Six circuit boards in three rows must stand above an instrument's tray, between power supplies that begin 134.5 mm to each side of the middle. From the centre, x across and y to the front, the rows lie at y -88, 0 and 88 mm with M3 fixings 35.5 mm before and behind each row's line: the rear board's at x ±33 and ±99, the middle boards' 28.5 either side of x -71, 0 and 71, and the front boards' 37.5 either side of x -62 and 54.5 either side of x 45. The tray offers M3 nuts at (±123.5, ±110), reached from above with the boards fitted, and the yearly need is 100 frames.

The tray screws lie outside the boards, so the piece becomes a hat: a raised deck for the boards, with a foot along each side that a driver can reach. Four bends in 1.5 mm 5052-H32 make it, and the two webs stiffen the deck.

The deck is 228 mm wide and 270 mm long, and its underside stands 14 mm above the tray. The outermost board fixings, at 99.5 mm, stay 14.5 mm inside its edge and clear of the bends. The feet are 16 mm wide and end at 130 mm, 4.5 mm short of the supplies.

Twenty-eight 4.2 mm holes take press-in threaded spacers, so each board comes off from above with its own screws. The feet have 4 mm holes, since four bends add up their errors.

The part in build123d (millimetres):

```python
"""Chassis frame. The solid's x is the brief's y, and its y is the brief's -x; z = 0 is the deck's underside.
LANES, BOARDS and FRAME_PITCH are in the brief's axes, and Rot(0, 0, -90) turns the holes to suit."""

from build123d import *

THIN = 1.5
CLINCH_HOLE = 4.2
SLACK = 4
FRAME_W, FRAME_L, FRAME_H, FRAME_FOOT, FRAME_PITCH = 228, 270, 14, 16, (247, 220)
PCB_L = 80
PCB_INSET = 4.5
LANES = {"Compensator": -71, "Motor": -40, "Logic": 0, "Converter": 35, "Encoder": 71}  # x of the flat cable from the rear board to each other board
BOARDS = {  # middle, width, and the middle of each connector
    "Connector": ((0, -88), 207, {"Computer": (52, -8), "Optics": (-6, -8), "Power": (98, -12), "Drive": (-98, -18), "Jacks": (-75, -8),
                                  **{name: (x, 26) for name, x in LANES.items()}}),
    "Compensator": ((-71, 0), 66, {"AC": (-12, 32), "Laser": (12, 32)}),
    "Logic": ((0, 0), 66, {}),
    "Encoder": ((71, 0), 66, {}),
    "Motor": ((-62, 88), 84, {"Speed": (-20, 34)}),
    "Converter": ((45, 88), 118, {"Offset": (-12, 34), "Gain": (-42, 34), "Meter": (-27, 34)}),
}


def spread(dx, dy, at=(0, 0)):
    """The corners of a rectangle about a point; two points where one side is 0."""
    return sorted({(at[0] + i * dx / 2, at[1] + j * dy / 2) for i in (-1, 1) for j in (-1, 1)})


def row(count, pitch):
    return [(k - (count - 1) / 2) * pitch for k in range(count)]


def pcb_holes(wide):
    count = 2 if wide < 150 else 4
    return [(x, y) for x in row(count, (wide - 2 * PCB_INSET) / (count - 1)) for y in row(2, PCB_L - 2 * PCB_INSET)]


PCB_SCREWS = [(at[0] + x, at[1] + y) for at, wide, _ in BOARDS.values() for x, y in pcb_holes(wide)]


def channel(wide, high, t):
    return [(-(wide - t) / 2, high), (-(wide - t) / 2, t / 2), ((wide - t) / 2, t / 2), ((wide - t) / 2, high)]


FRAME_LINE = [(-FRAME_W / 2 - FRAME_FOOT, THIN / 2 - FRAME_H), *channel(FRAME_W, THIN / 2 - FRAME_H, THIN),
              (FRAME_W / 2 + FRAME_FOOT, THIN / 2 - FRAME_H)]


def holes(d, places):
    with Locations(*places):
        Hole(d / 2)


def fold(line, t, length):
    with BuildSketch(Plane.YZ) as section:
        with BuildLine():
            FilletPolyline(*line, radius=1.5 * t)
        trace(line_width=t)
    extrude(section.sketch, length / 2, both=True)


with BuildPart() as frame:
    fold(FRAME_LINE, THIN, FRAME_L)
    with Locations(Rot(0, 0, -90)):
        holes(CLINCH_HOLE, PCB_SCREWS)
        holes(SLACK, spread(*FRAME_PITCH))

result = frame.part
```
